- Holds a laser scanner in its tilting cradle on the roof of a self-driving snow vehicle; just one is built.
- Datum: the flat base plate under it, on the centreline. Two M6 screws come down through the stand and that plate into a rail, 14 mm ahead and 14 mm behind the pivot's line.
- The cradle is 190 mm wide over its arms. It tilts about a level M8 screw on each side, 147 mm above the datum, and is clamped by it.
- A clamp plate lies outside each pivot, held by M5 screws at the corners of a 28 mm square round it.
- Scanner and cradle weigh 1.5 kg. Ridges shake them at 2.5 g in any direction, or 37 N.
- Wind, ice, −40 °C.

The scanner must be held on both sides and see out between, so the stand is a U. It is bent from one laser-cut strip of 5052, which takes the bends well and needs no paint against snow.

The strip is 50 mm wide and 5 mm thick. A sideways shake of 37 N puts 18.5 N on each upright at 147 mm: 2.7 N·m, or 13 MPa. Strength would allow thinner sheet, but 5 mm also gives the M5 threads their length, so the clamp plates need no nuts.

The uprights' inner faces are 190 mm apart and touch the cradle's arms, so the M8 screws clamp metal on metal without bending anything. The pivot holes are 8.2 mm. The uprights end 26.5 mm above the pivot, which leaves metal round the upper threads. Two 6.6 mm holes in the foot take the M6 screws.

The model, in build123d:

```python
"""Scanner stand. A U on its base plate, with the scanner's pivot through both uprights."""

import math
from build123d import *

PROFILE = 40
SCANNER_PIVOT = 192
SCANNER_STAND = 200
STAND_T = 5
PLATE_SCREWS = [(u, v) for u in (-14, 14) for v in (-14, 14)]
Z = Vector(0, 0, 1)
ADD = Mode.ADD
CUT = Mode.SUBTRACT


def oblong(u0, u1, v0, v1, radius=0):
    return [(u0, v0, radius), (u1, v0, radius), (u1, v1, radius), (u0, v1, radius)]


def polygon(corners):
    """A face through corners (u, v) or (u, v, radius)."""
    if sum(a[0] * b[1] - a[1] * b[0] for a, b in zip(corners, [*corners[1:], corners[0]])) < 0:
        corners = corners[::-1]
    points, runs, edges = [Vector(c[0], c[1]) for c in corners], [], []
    for k, corner in enumerate(corners):
        p, radius = points[k], corner[2] if len(corner) > 2 else 0
        back, on = (points[k - 1] - p).normalized(), (points[(k + 1) % len(points)] - p).normalized()
        half = math.radians(back.get_angle(on)) / 2
        middle = p + (back + on).normalized() * (radius / math.sin(half) - radius) if radius else None
        runs.append((p + back * (radius / math.tan(half)), middle, p + on * (radius / math.tan(half))))
    for (start, middle, end), after in zip(runs, [*runs[1:], runs[0]]):
        if middle is not None:
            edges.append(Edge.make_three_point_arc(start, middle, end))
        if (after[0] - end).length > 1e-6:
            edges.append(Edge.make_line(end, after[0]))
    return Face(Wire(edges))


def sketch(plane, outline=None, holes=(), windows=()):
    """An outline (corners, or a diameter) less its holes (u, v, diameter) and windows."""
    with BuildSketch(plane) as drawn:
        if isinstance(outline, (int, float)):
            Circle(outline / 2)
        else:
            add(polygon(outline))
        for window in windows:
            add(polygon(window), mode=CUT)
        for u, v, d in holes:
            with Locations((u, v)):
                Circle(d / 2, mode=CUT)
    return drawn.sketch


def prism(axis, low, high, outline, holes=(), windows=(), mode=ADD):
    """Extrudes an outline from low to high. Its u, v are y, z along "x"; x, z along "y"; x, y along "z"."""
    plane = {"x": Plane.YZ.offset(low), "y": Plane.XZ.offset(-high), "z": Plane.XY.offset(low)}[axis]
    extrude(sketch(plane, outline, holes, windows), high - low, dir=plane.z_dir, mode=mode)


def rounds(axis, low, high, d, spots=((0, 0),), mode=ADD):
    """Cylinders along an axis, one at each spot."""
    plane = {"x": Plane.YZ.offset(low), "y": Plane.XZ.offset(-high), "z": Plane.XY.offset(low)}[axis]
    with BuildSketch(plane) as drawn:
        with Locations(*spots):
            Circle(d / 2)
    extrude(drawn.sketch, high - low, dir=plane.z_dir, mode=mode)


def drill(axis, low, high, d, spots=((0, 0),)):
    rounds(axis, low, high, d, spots, CUT)


def flange(start, end, up, thickness, *legs):
    """Bends a flange off a sheet's edge. start, end: the edge on the face toward up, with the sheet on its left.
    legs: (angle, straight length) for each bend; a positive angle folds toward up. The inside radius is 1.5 x thickness."""
    start, end, up = Vector(start), Vector(end), Vector(up)
    along = (end - start).normalized()
    out, radius = along.cross(up), 1.5 * thickness
    faces, p, heading = [[], []], start, 0.0
    ahead = lambda a: out * math.cos(a) + up * math.sin(a)
    above = lambda a: up * math.cos(a) - out * math.sin(a)
    for angle, length in legs:
        sweep_by, reach = math.radians(angle), radius if angle > 0 else -radius - thickness
        centre = p + above(heading) * reach
        for edges, depth in zip(faces, (0, thickness)):
            arc = [centre - above(heading + sweep_by * f) * (reach + depth) for f in (0, 0.5, 1)]
            edges += [Edge.make_three_point_arc(*arc), Edge.make_line(arc[2], arc[2] + ahead(heading + sweep_by) * length)]
        heading += sweep_by
        p = centre - above(heading) * reach + ahead(heading) * length
    ends = [Edge.make_line(start, start - up * thickness), Edge.make_line(p, p - above(heading) * thickness)]
    extrude(Face(Wire([*faces[0], *faces[1], *ends])), (end - start).length, dir=along)


flat, pivot = SCANNER_STAND / 2 - 2.5 * STAND_T, SCANNER_PIVOT - PROFILE - STAND_T
with BuildPart() as part:
    prism("z", 0, STAND_T, oblong(-flat, flat, -25, 25), [(0, -14, 6.6), (0, 14, 6.6)])
    flange((flat, -25, STAND_T), (flat, 25, STAND_T), Z, STAND_T, (90, pivot + 14))
    flange((-flat, 25, STAND_T), (-flat, -25, STAND_T), Z, STAND_T, (90, pivot + 14))
    drill("x", -SCANNER_STAND, SCANNER_STAND, 8.2, [(0, pivot)])
    drill("x", -SCANNER_STAND, SCANNER_STAND, 5, [(u, pivot + v) for u, v in PLATE_SCREWS])

result = part.part
```
